We need a hinge pin for a plastic conveyor belt 381 mm wide, 450,000 a year. It runs across the belt through a line of 4.8 mm bores in interleaved eyes. Each row's two bores are 18.85 mm apart, and the belt must measure 19.05 mm from hinge to hinge when pulled taut.

Taking one belt edge as zero, end stops stand at 5.8 and 375.2 mm. Each stop overlaps the pin's rim by only 1.4 mm, and the pin must float between them. At a jammed start the belt pulls 11,430 N, shared over 84 shear planes; the plane nearest an edge may see 444 N. The belt runs in soapy water at about 20 °C. Fitters push the pin in by hand from one edge and must be able to reuse it.

Taut pitch is bore spacing plus rod play, so the play must be 0.2 mm and the diameter 4.6 mm. The area is 16.6 mm²: 11,430/(84 × 16.6) gives 8 MPa of mean shear, and 444 N at the edge gives 27 MPa. PET carries both.

Water decides against nylon. The stops are 369.4 mm apart, and a 367 mm rod has 2.4 mm of float; swelling by 1% would add 3.7 mm and jam it. PET hardly swells.

One round section all the way suits extruded stock, straightened and cut to length. Both ends get a 0.5 mm chamfer, which leads the rod into each eye from either side. It still leaves 0.9 mm of flat end face under the stop.

CAD program (OpenSCAD, mm):

```openscad
// Rod, along z. The origin is at its middle, 190.5 mm from either belt edge when the float is shared equally.

$fn = 96;

ROD_D = 4.6;
ROD_L = 367;
ROD_CHAMFER = 0.5;

module rod() {
    rotate_extrude()
        polygon([
            [0, -ROD_L / 2],
            [ROD_D / 2 - ROD_CHAMFER, -ROD_L / 2],
            [ROD_D / 2, -ROD_L / 2 + ROD_CHAMFER],
            [ROD_D / 2, ROD_L / 2 - ROD_CHAMFER],
            [ROD_D / 2 - ROD_CHAMFER, ROD_L / 2],
            [0, ROD_L / 2]
        ]);
}

rod();
```
